This part mounts a 30 kg servo motor, holds the shaft's front bearing and closes the stator. Distances run back from the mounting face; angles, anticlockwise from the right, seen from behind.
- Machine: 174 square face, 114.3 bore, M12 bolts on a 200 circle at 45°, tightened from behind
- Shaft seal: 90 across, from -3.2 to 4.8
- Bearing ring: 80 across, from 9 to 27; 2,570 N radial, up to 770 N axially
- Its retainer: four M4 screws on a 93 circle, first at 22.5°
- Stator: octagon, 174 across flats, shoulder at 44; 163 h6 spigot standing 2.75 in
- Four M6 tie screws, 10 kN each, on a 172.6 circle, first at 22.5°; heads 10 across, 6 high
- Two 5 × 20 spring pins on that circle, at 67.5° and 247.5°, half in
- Coil ends: a ring from radius 51, forward to 30.2 at its inner edge and 24.7 at its outer; outside twelve-sided, 155.6 across flats, one flat at 0°
- M8 lifting eye on top, 50 left, at 19.5
- Coolant, 100 °C; 12,000 a year

The bracket needs thick bosses beside thin walls, and true bores. I cast it in A356 by gravity die, which fills the solid lug and bosses soundly and allows a T6 treatment; then it is turned and drilled.

The floor is 4 mm, stiffened by eight ribs that end at 22, clear of the coils. The bearing boss is 90 across, which leaves 5 mm round the ring. Its seat is N7, but hot aluminium will let go of the steel. The retainer's seat therefore lies at 26.85, so the ring stands 0.15 proud and stays clamped.

Bosses under the M12 bolts are spot faced 26 across at 17, for washers and a socket wrench. The tie screws' heads sink into counterbores 8 deep, below the mounting face. The 163 H7 register is cut only into the eight corner bosses, since the walls between them lie further out.

The part in build123d (millimetres):

```python
"""Front bracket."""

import functools
import math
from build123d import *

ACROSS = 174                    # flange square, and the body's octagon across flats
FRONT_L = 44
STOCK = 1                       # on the brackets' machined faces
DRAFT, CORE_DRAFT, CAST_R = 0.8, 1.5, 1.5
INNER_ACROSS = 164.6            # room for the end turns
TIE_R, TIE_ANGLE = 86.3, 22.5   # tie screws stand in every second corner
TIE_CLEAR = 6.6
TIE_BORE_D, TIE_BORE_DEPTH = 11, 8
CORNER_BOSS_D = 12.6
REGISTER_D, REGISTER_PLAY, REGISTER_DEPTH = 163, 0.03, 3.2   # the stack's spigots (h6) stand in both brackets (H7)
SPRING_PIN_D = 5
SPRING_PIN_L = 20
SPRING_PIN_ANGLES = (TIE_ANGLE + 45, TIE_ANGLE + 225)
RIB_T, RIB_R = 4, 1
LEAD_IN, EDGE_BREAK = 0.5, 0.4
PITCH = {2.5: 0.45, 3: 0.5, 4: 0.7, 6: 1.0, 8: 1.25}
DRILL_POINT = 140
FLANGE_T, FLANGE_CUT, FLANGE_BLEND = 8.5, 11.5, 10
MOUNT_PCD, MOUNT_D = 200, 13.5  # for M12 bolts
MOUNT_BOSS_D, MOUNT_BOSS_END = 29, 18
MOUNT_CORE_D = 8.5              # as cast
SPOT_D, SPOT_DEPTH = 26, 1      # bare seats for ISO 7089 M12 washers, with room for a socket wrench
SPOT_ARC, SPOT_ARC_AT_LUG = 120, 70     # their rims are broken so far to each side, up to the barrel or the lifting lug
PILOT_D, PILOT_H, PILOT_CHAMFER = 114.29, 3.2, 1    # 114.3 +0/-0.025
FRONT_LUG_X, FRONT_LUG_Z = -50, 19.5
LUG_R, LIFT_D, LIFT_THREAD = 10, 8, 14      # for DIN 580 M8 eye bolts, whose shank is 13 long
FRONT_FLOOR, FRONT_RIB_END = 4, 22
FRONT_BOSS_D = 90
SEAL_D = 90
SEAL_W = 8
FRONT_BEARING = (40, 80, 18)    # 6208
FRONT_BEARING_Z = 9
FRONT_BEARING_END = FRONT_BEARING_Z + FRONT_BEARING[2]
FRONT_SEAT_D = FRONT_BEARING[1] - 0.024     # N7; hot aluminium lets go of the ring, and the retainer holds it then
FRONT_SHOULDER_D = 73
RETAINER_D = 105
RETAINER_PCD = 93
RETAINER_THREAD = 9
RETAINER_SEAT_Z = FRONT_BEARING_END - 0.15  # the ring stands proud, so that the narrowest one is still clamped
LOW = (Align.CENTER, Align.CENTER, Align.MIN)
HIGH = (Align.CENTER, Align.CENTER, Align.MAX)
CUT = Mode.SUBTRACT


def sin(angle):
    return math.sin(math.radians(angle))


def cos(angle):
    return math.cos(math.radians(angle))


def tan(angle):
    return math.tan(math.radians(angle))


def polar(radius, angle):
    return radius * cos(angle), radius * sin(angle)


def ring_of(radius, count, first=0):
    return [polar(radius, first + 360 / count * k) for k in range(count)]


def at_z(points, z):
    return [(x, y, z) for x, y in points]


TIE_HOLES = ring_of(TIE_R, 4, TIE_ANGLE)
CORNERS = ring_of(TIE_R, 8, TIE_ANGLE)
SPRING_PIN_HOLES = [polar(TIE_R, a) for a in SPRING_PIN_ANGLES]
MOUNT_HOLES = ring_of(MOUNT_PCD / 2, 4, 45)
SPOT_RIMS = [(a - (SPOT_ARC_AT_LUG if a == 135 else SPOT_ARC), a + SPOT_ARC) for a in range(45, 360, 90)]
RETAINER_HOLES = ring_of(RETAINER_PCD / 2, 4, TIE_ANGLE)


def top_plane(y, x=0, z=0):
    """A plane that faces up at height y."""
    return Plane(origin=(x, y, z), x_dir=(1, 0, 0), z_dir=(0, 1, 0))


def body_top(z):
    """Height of the bracket's drafted top, z behind the mounting face; the draft starts STOCK ahead of that face."""
    return ACROSS / 2 - (z + STOCK) * tan(DRAFT)


def section(*corners):
    """A half section for turning, from (radius, z) or (radius, z, fillet) corners."""
    with BuildSketch(Plane.XZ) as half:
        with BuildLine():
            Polyline([c[:2] for c in corners], close=True)
        make_face()
        for corner in corners:
            if len(corner) > 2:
                fillet(half.vertices().sort_by_distance((*corner[:2], 0))[0], corner[2])
    return half.sketch


def room_outline(across, z=0, boss=CORNER_BOSS_D, blend=2.5):
    """The inside of an eight-sided wall, with a boss in each corner."""
    with BuildSketch(Plane.XY.offset(z)) as outline:
        RegularPolygon(across / 2, 8, major_radius=False, rotation=22.5)
        with Locations(CORNERS):
            Circle(boss / 2, mode=CUT)
        fillet(outline.vertices(), blend)
    return outline.sketch


def inside_corners(part):
    """The sharp edges that lie in a hollow."""
    faces = {}
    for face in part.faces():
        for edge in face.edges():
            faces.setdefault(edge, []).append(face)
    corners = []
    for edge, pair in faces.items():
        step = pair[0].normal_at(edge @ 0.5) - pair[-1].normal_at(edge @ 0.5)
        if step.length > 0.3 and part.is_inside(edge @ 0.5 + step * 0.05):
            corners.append(edge)
    return corners


def drill_depth(d, thread):
    """Depth of a tap hole at its full diameter; the lifting holes end just short of the inside, and take a bottoming tap."""
    return thread + (1.6 if d == LIFT_D else 3) * PITCH[d]


def point_of(d):
    return d / 2 / tan(DRILL_POINT / 2)


def core_of(d):
    return round((d - PITCH[d]) * 20 + 0.1) / 20


def mouth_of(d):
    return d + (1.6 if d == LIFT_D else 0.4)


@functools.cache
def tapped_hole(d, thread):
    """A blind tapped hole, from its mouth at z = 0 toward -z."""
    core, deep, mouth = core_of(d), drill_depth(d, thread), mouth_of(d)
    with BuildPart() as hole:
        revolve(section((0, 1), (mouth / 2, 1), (mouth / 2, 0), (d / 2, (d - mouth) / 2), (d / 2, -thread), (core / 2, -thread),
                        (core / 2, -deep), (0, -deep - point_of(core))), Axis.Z)
    return hole.part


@functools.cache
def spring_pin_hole():
    r, deep = SPRING_PIN_D / 2, SPRING_PIN_L / 2
    with BuildPart() as hole:
        revolve(section((0, 0), (r + 0.3, 0), (r, -0.3), (r, -deep), (0, -deep - point_of(SPRING_PIN_D))), Axis.Z)
    return hole.part


def register_profile(face, way):
    """A bracket's recess for the stack's spigot, from its mouth inward; it has a land on each of the eight corner bosses."""
    r, floor = (REGISTER_D + REGISTER_PLAY) / 2, face + way * REGISTER_DEPTH
    return [(r + LEAD_IN, face), (r, face + way * LEAD_IN), (r, floor, 0.4), (r - 4, floor)]


def flange_outline(z=0):
    with BuildSketch(Plane.XY.offset(z)) as outline:
        Rectangle(ACROSS, ACROSS)
        chamfer(outline.vertices(), FLANGE_CUT)
        fillet(outline.vertices(), FLANGE_BLEND)
    return outline.sketch


@functools.cache
def front_bracket_casting():
    s, seal_floor = STOCK, SEAL_W - PILOT_H
    with BuildPart() as room:
        extrude(room_outline(INNER_ACROSS, FRONT_L + s), FRONT_FLOOR - FRONT_L - s, taper=CORE_DRAFT)
        fillet(room.edges().group_by(Axis.Z)[0], CAST_R)
    with BuildPart() as casting:
        # the barrel's four slanted walls, the lifting lug and the bosses under the mounting bolts, blended into the flange
        with BuildSketch(Plane.XY.offset(-s)):
            Rectangle(ACROSS, ACROSS, rotation=45)
        extrude(amount=FRONT_L + 2 * s, taper=DRAFT)
        with Locations((0, 0, -s)):
            Box(2 * ACROSS, 2 * ACROSS, FLANGE_T + s, align=LOW)
        with BuildSketch(Plane.XY.offset(FLANGE_T)):
            with PolarLocations(MOUNT_PCD / 2 - 6, 4, 45):
                SlotCenterToCenter(12, MOUNT_BOSS_D)
        extrude(amount=MOUNT_BOSS_END - FLANGE_T, taper=2)
        with BuildSketch(top_plane(ACROSS / 2 - 32)) as lug:
            side, back = FRONT_LUG_X - LUG_R, -FRONT_LUG_Z - LUG_R
            Polygon((side - 0.6, -1), (side, back), (-10, back), (-10, -1), align=None)
            fillet(lug.vertices().sort_by_distance((side, back, 0))[0], LUG_R - 2)
        extrude(amount=38)
        fillet(inside_corners(casting.part), CAST_R)
        extrude(flange_outline(-s), FRONT_L + 2 * s, taper=DRAFT, mode=Mode.INTERSECT)
        add(room.part, mode=CUT)
        # pilot and bearing boss
        revolve(section((0, -PILOT_H - s), (PILOT_D / 2 + s, -PILOT_H - s), (PILOT_D / 2 + s + 0.2, -s), (PILOT_D / 2 + s + 0.2, FRONT_FLOOR),
                        (FRONT_BOSS_D / 2 + 6, FRONT_FLOOR, 3), (FRONT_BOSS_D / 2 + 0.6, FRONT_FLOOR + 6, 3), (FRONT_BOSS_D / 2, FRONT_BEARING_END + s),
                        (0, FRONT_BEARING_END + s)), Axis.Z)
        # ribs, and bosses for the retainer's screws
        with BuildSketch(Plane.XY.offset(FRONT_FLOOR - 1)):
            with PolarLocations(63, 8, TIE_ANGLE):
                Rectangle(42, RIB_T + 0.6)
        extrude(amount=FRONT_RIB_END - FRONT_FLOOR + 1, taper=2.5)
        with Locations(at_z(RETAINER_HOLES, FRONT_FLOOR - 1)):
            Cone(5.4, 4.5, FRONT_BEARING_END + s - FRONT_FLOOR + 1, align=LOW)
        fillet([e for e in inside_corners(casting.part) if e.center().Z < 0 or math.hypot(e.center().X, e.center().Y) < INNER_ACROSS / 2], RIB_R)
        # cored bores and holes
        revolve(section((0, -PILOT_H - s), (SEAL_D / 2 - s, -PILOT_H - s), (SEAL_D / 2 - s - 0.4, seal_floor - s, CAST_R), (FRONT_SHOULDER_D / 2 - s, seal_floor - s),
                        (FRONT_SHOULDER_D / 2 - s - 0.2, FRONT_BEARING_Z - 2), (FRONT_SHOULDER_D / 2 - s, FRONT_BEARING_Z + s),
                        (FRONT_SEAT_D / 2 - s - 0.6, FRONT_BEARING_Z + s, CAST_R), (FRONT_SEAT_D / 2 - s, FRONT_BEARING_END + s),
                        (0, FRONT_BEARING_END + s)), Axis.Z, mode=CUT)
        with Locations(at_z(MOUNT_HOLES, -s)):
            Cone(MOUNT_CORE_D / 2, MOUNT_CORE_D / 2 - 0.7, MOUNT_BOSS_END + s, align=LOW, mode=CUT)
    return casting.part


c, seal_floor = LEAD_IN, SEAL_W - PILOT_H
with BuildPart() as bracket:
    add(front_bracket_casting())
    # mounting face, pilot, seal bore, shoulder, bearing seat, register and stack face
    revolve(section((0, -6), (ACROSS, -6), (ACROSS, 0), (PILOT_D / 2, 0, 0.4), (PILOT_D / 2, PILOT_CHAMFER - PILOT_H), (PILOT_D / 2 - PILOT_CHAMFER, -PILOT_H),
                    (SEAL_D / 2 + c, -PILOT_H), (SEAL_D / 2, c - PILOT_H), (SEAL_D / 2, seal_floor, 0.4), (FRONT_SHOULDER_D / 2, seal_floor),
                    (FRONT_SHOULDER_D / 2, FRONT_BEARING_Z), (FRONT_SEAT_D / 2, FRONT_BEARING_Z), (FRONT_SEAT_D / 2, RETAINER_SEAT_Z - c),
                    (FRONT_SEAT_D / 2 + c, RETAINER_SEAT_Z), (RETAINER_D / 2, RETAINER_SEAT_Z), (RETAINER_D / 2, FRONT_L - REGISTER_DEPTH),
                    *register_profile(FRONT_L, -1)[::-1], (ACROSS, FRONT_L), (ACROSS, FRONT_L + 2), (0, FRONT_L + 2)), Axis.Z, mode=CUT)
    mounting_face = bracket.faces().filter_by(Plane.XY).filter_by_position(Axis.Z, -0.1, 0.1)[0]
    chamfer(mounting_face.outer_wire().edges(), EDGE_BREAK)
    with Locations(at_z(MOUNT_HOLES, 0)):
        Cylinder(MOUNT_D / 2, MOUNT_BOSS_END, align=LOW, mode=CUT)
        Cone(MOUNT_D / 2 + c, MOUNT_D / 2, c, align=LOW, mode=CUT)
    with Locations(at_z(MOUNT_HOLES, MOUNT_BOSS_END - SPOT_DEPTH)):     # one of them runs through the lifting lug's flank
        Cylinder(SPOT_D / 2, FRONT_L, align=LOW, mode=CUT)
        Cone(MOUNT_D / 2, MOUNT_D / 2 + c, c, align=HIGH, mode=CUT)
    rim = section((SPOT_D / 2 - c, -c - EDGE_BREAK), (SPOT_D / 2 + EDGE_BREAK + c, c), (SPOT_D / 2 - c, c))
    for at, (first, last) in zip(at_z(MOUNT_HOLES, MOUNT_BOSS_END), SPOT_RIMS):
        revolve(Location(at, (0, 0, first)) * rim, Axis(at, (0, 0, 1)), last - first, mode=CUT)
    with Locations(at_z(TIE_HOLES, 0)):
        Cylinder(TIE_BORE_D / 2, TIE_BORE_DEPTH, align=LOW, mode=CUT)
        Cone(TIE_BORE_D / 2 + EDGE_BREAK, TIE_BORE_D / 2, EDGE_BREAK, align=LOW, mode=CUT)
        Cylinder(TIE_CLEAR / 2, FRONT_L, align=LOW, mode=CUT)
    with Locations(at_z(SPRING_PIN_HOLES, FRONT_L)):
        add(spring_pin_hole(), mode=CUT)
    with Locations(at_z(RETAINER_HOLES, RETAINER_SEAT_Z)):
        add(tapped_hole(4, RETAINER_THREAD), mode=CUT)
    with Locations(top_plane(body_top(FRONT_LUG_Z), FRONT_LUG_X, FRONT_LUG_Z).location):
        add(tapped_hole(LIFT_D, LIFT_THREAD), mode=CUT)

result = bracket.part
```
